- Job: ties the two sides of a self-driving wheelchair's frame together at the front, so the castors can't spread them.
- Datum: centre plane of the chair, the part's front face, and the mid-height of the side rails, 92 mm above the floor.
- Side rails: 30 mm high, inner faces 130 mm each side of centre, front ends level with the front face.
- On the front face: two frame tubes, 30 mm high, from 53 mm outward; two 10 mm hinge plates, from 43 to 53 mm; and an 80 mm wide scanner plate in the middle.
- Load: 1,200 N upward at each castor, up to 347 mm from centre. The rails react at 150 mm.
- Room: a battery tray starts 60 mm behind the front face; cables cross 21 mm above mid-height.
- Indoor use, with wet cleaning. 50 a year.

With both castors swung outward, the part carries a constant bending moment of 1,200 × (347 − 150) = 236 N m between the rails. It also needs a flat front face for the parts that join there.

A sawn length of 40 × 30 × 2 mm box tube in S235 does both. The 30 mm side stands upright to match the rails, and the 40 mm runs fore and aft, inside the 60 mm available. Its section modulus is about 2,390 mm³, so the stress is 99 MPa against a yield of 235 MPa.

The length is 260 mm with square ends, which butt against the rails' inner faces and need no mitre. Welding closes both ends, so a 4 mm vent lets the hot air out. It is in the middle of the rear face, because the scanner plate's lower edge is welded across the front, and at mid-height, where bending stress is near zero.

The part in CadQuery (millimetres):

```python
"""Front bridge, along z from its right end, with x up and y forward.
The origin lies on the tube's axis, so the front face is at y = 20 and the chair's centre plane at z = 130."""

import cadquery as cq

TUBE_W, TUBE_H, TUBE_WALL, TUBE_R = 40, 30, 2, 3
RAIL_X = 150
RAIL_IN = RAIL_X - TUBE_W / 2
LENGTH = 2 * RAIL_IN
HOLE_D = 4

bore = (
    cq.Workplane("XY")
    .rect(TUBE_H - 2 * TUBE_WALL, TUBE_W - 2 * TUBE_WALL)
    .extrude(LENGTH)
    .edges("|Z")
    .fillet(TUBE_R - TUBE_WALL)
)

result = (
    cq.Workplane("XY")
    .rect(TUBE_H, TUBE_W)
    .extrude(LENGTH)
    .edges("|Z")
    .fillet(TUBE_R)
    .cut(bore)
    .copyWorkplane(cq.Workplane("XZ", origin=(0, -TUBE_W / 2, RAIL_IN)))
    .circle(HOLE_D / 2)
    .cutBlind(-(TUBE_WALL + 1))
)
```
